- Joins one leg of a spraying drone's landing gear to the frame above it.
- Datum: the point where the leg's axis meets the flat underside of the frame.
- Leg: aluminium tube, 18 mm outside, 1.5 mm wall, leaning 29.3 degrees off upright. It ends 10 mm from the datum, measured along its axis, and has a 4.3 mm cross hole 34 mm from the datum, square to the plane of the lean.
- Frame: two M5 threads, 37 mm apart across the plane of the lean, 5 mm from the datum toward the side where the leg runs down.
- The same piece must fit all four corners.
- Load: 184 N upward at the foot in a hard landing, about 211 N along the leg.
- Needed: 40,000 a year. Wet, muddy, splashed with chemicals.

All four legs lean by the same angle, so a socket that is symmetric about the plane of the lean fits every corner; only its heading changes. Glass-filled nylon is stiff enough, and the slanted flange comes free with the moulding, where metal would need an angled cut.

The flange is 36 x 50 mm and 4 mm thick, and lies flat under the frame. The sleeve reaches 45 mm down the leg's axis and holds 35 mm of tube. Its bore opens from 18.06 mm at the inner end to 19.8 mm at the mouth, so it releases from the mould and the tube starts easily.

The tube's end bears on a shoulder: 211 N on 53 mm² is 4 MPa. The cross bolt therefore only keeps the leg in. Flat lands, 26 mm apart, give its head and nut a square seat on the round sleeve.

The model, in build123d:

```python
"""Leg socket. z runs up the leg; the flange lies flat under the frame."""

import math
from build123d import *

ADD = Mode.ADD
CUT = Mode.SUBTRACT
UP = (0, 0, 1)
DOWN = (0, 0, -1)
AFT = (0, -1, 0)
SIDES, STANDING = (1, -1), (Align.CENTER, Align.CENTER, Align.MIN)
PITCH = {3: 0.5, 4: 0.7, 5: 0.8, 6: 1, 8: 1.25}  # ISO 261 coarse
FRAME_LOW = 347
MID_Y = 15
SKID_X = 206
SKID_Z = 20
SKID_D = 18
RUNNER = 456
SKID_R = 54
SPLAY = 9
RAKE = 28
LEG_STOP, LEG_BOLT_Z, SOCKET_SCREW = 10, -34, (5, 18.5)


def slope(angle):
    return math.tan(math.radians(angle))


def spot(place, *point):
    return tuple((place * Pos(*point)).position)


def heading(place, way):
    return tuple((place * Pos(*way)).position - place.position)


def seat(point, way=UP):
    return Location(Plane(point, z_dir=way))


def rect(x0, x1, y0, y1):
    return [(x0, y0), (x1, y0), (x1, y1), (x0, y1)]


SKID_TANGENT = SKID_R * slope((90 + RAKE) / 2)


def leg_point(z, x=1, y=1):
    rise = (z - SKID_Z) / math.cos(math.radians(SPLAY))
    return Vector(x * (SKID_X - (z - SKID_Z) * slope(SPLAY)), MID_Y + y * (RUNNER / 2 + SKID_TANGENT - rise * slope(RAKE)), z)


LEG_WAY = (leg_point(FRAME_LOW) - leg_point(SKID_Z)).normalized()
LEG_LEAN = math.degrees(math.acos(LEG_WAY.Z))


def inset(points, by):
    """An anticlockwise outline with its sides moved inward, all alike or each by its own amount."""
    by, moved = by if isinstance(by, list) else [by] * len(points), []
    for k, point in enumerate(points):
        p = Vector(point)
        a, b = (p - Vector(points[k - 1])).normalized(), (Vector(points[(k + 1) % len(points)]) - p).normalized()
        moved.append(tuple(p + (b * by[k - 1] - a * by[k]) / a.cross(b).Z)[:2])
    return moved


def outline(points, radii=0, by=0):
    """A sketch of an anticlockwise outline with round corners, moved inward by so much."""
    radii, corners = radii if isinstance(radii, list) else [radii] * len(points), [Vector(p) for p in (inset(points, by) if by else points)]
    edges, ends = [], []
    for k, (p, radius) in enumerate(zip(corners, radii)):
        a, b = (corners[k - 1] - p).normalized(), (corners[(k + 1) % len(corners)] - p).normalized()
        radius = radius and max(radius - by if b.cross(a).Z > 0 else radius + by, min(radius, 0.8))
        run = radius / slope(a.get_angle(b) / 2)
        ends.append((p + a * run, p + b * run))
        if radius:
            edges.append(Edge.make_tangent_arc(p + a * run, -a, p + b * run))
        edges.append(k)
    sides = [Edge.make_line(ends[e][1], ends[(e + 1) % len(ends)][0]) if isinstance(e, int) else e for e in edges]
    return Face(Wire(sides))


def drafted(points, levels, radii=0, on=Plane.XY, mode=ADD):
    """A wall through levels (height, inset)."""
    loft([on.offset(z) * outline(points, radii, by) for z, by in levels], ruled=True, mode=mode)


def turned(profile, at=Location(), radii=0, mode=ADD):
    revolve(at * (Plane.XZ * outline(profile, radii)), Axis(at.position, heading(at, UP)), mode=mode)


def boss(at, d, length, way=UP, draft=0, mode=ADD):
    with Locations(seat(at, way)):
        if draft:
            Cone(d / 2, d / 2 - length * slope(draft), length, align=STANDING, mode=mode)
        else:
            Cylinder(d / 2, length, align=STANDING, mode=mode)


def drilled(holes):
    """Holes (mouth, way, diameter, depth, kind); a blind thread's tap drill goes four pitches deeper."""
    for d, depth, kind in sorted({hole[2:] for hole in holes}):
        with Locations(*(seat(*hole[:2]) for hole in holes if hole[2:] == (d, depth, kind))):
            Cylinder(d / 2, depth, align=STANDING, mode=CUT)
            if kind == "blind":
                Cylinder((d - PITCH[d]) / 2, depth + 4 * PITCH[d], align=STANDING, mode=CUT)


SOCKET_FACE = Rot(0, LEG_LEAN, 0)
SOCKET_HOLES = [(spot(SOCKET_FACE, SOCKET_SCREW[0], s * SOCKET_SCREW[1], 0), heading(SOCKET_FACE, DOWN), 5.5, 4, "drill") for s in SIDES] + [((0, 13.2, LEG_BOLT_Z), AFT, 4.3, 26.4, "drill")]
drill = True

flange, face = rect(-15, 21, -25, 25), Plane(SOCKET_FACE)
with BuildPart() as part:
    boss((0, 0, -45), 24.4, 55, UP, -0.6)
    drafted(rect(-4.5, 4.5, -13, 13), [(-45, 0.15), (10, -0.4)], 1)
    split(bisect_by=face, keep=Keep.BOTTOM)
    loft([face * outline(flange, 6), Pos(0, 0, -4 / LEG_WAY.Z) * (face * outline(flange, 6, 0.08))], ruled=True)
    turned([(0, -45), (9.9, -45), (9.35, -44), (SKID_D / 2 + 0.03, -LEG_STOP), (8, -LEG_STOP), (8.3, 10), (0, 10)], mode=CUT)
    if drill:
        drilled(SOCKET_HOLES)

result = part.part
```
